Behind the tool motor of a robot's wrist is a service opening that must be closed against coolant.

- Datum: the casting's flat rear face, Ø142, with an Ø104 opening in its centre.
- Six M5 threads, 10 mm deep, evenly spaced on Ø124.
- A 1 mm rubber gasket, Ø140 outside and Ø106 inside, lies between and is squeezed to 0.85 mm.
- The motor's end is 10 mm inside the face.
- The face is 122 mm behind the tilt axis and swings with the wrist. Anything on it must stay within 170 mm of that axis.
- The wrist is to reach IP67. It is opened only for service.
- 150 a year.

A flat disc does the job, since the motor's end already lies below the face. I laser-cut it from S235 sheet and paint it like the casting. No tool is needed.

The Ø140 disc covers the gasket to its edge and stays 1 mm inside the casting's rim. Six Ø5.5 holes match the threads. The screws are 62 mm apart, and the plate must press the rubber evenly between them. I choose 3 mm for that.

With the gasket, the lid's outer face lies about 126 mm behind the tilt axis. Its edge swings at 144 mm, inside the 170 mm allowed. IP67 still has to be shown by test on the closed wrist.

The part in CadQuery (millimetres):

```python
"""Tilt lid. Its inner face is on z = 0, 0.85 mm outside the casting's rear face; z points away from the casting."""

import cadquery as cq

CLEAR = {3: 3.4, 4: 4.5, 5: 5.5, 6: 6.6, 8: 9, 10: 11, 12: 13.5, 16: 17.5, 24: 25}

LID_R, LID_BOLT_R, LID_THICK = 70, 62, 3

result = (
    cq.Workplane("XY")
    .circle(LID_R)
    .extrude(LID_THICK)
    .faces(">Z")
    .workplane(origin=(0, 0, LID_THICK))
    .polarArray(LID_BOLT_R, 30, 360, 6)
    .hole(CLEAR[5])
)
```
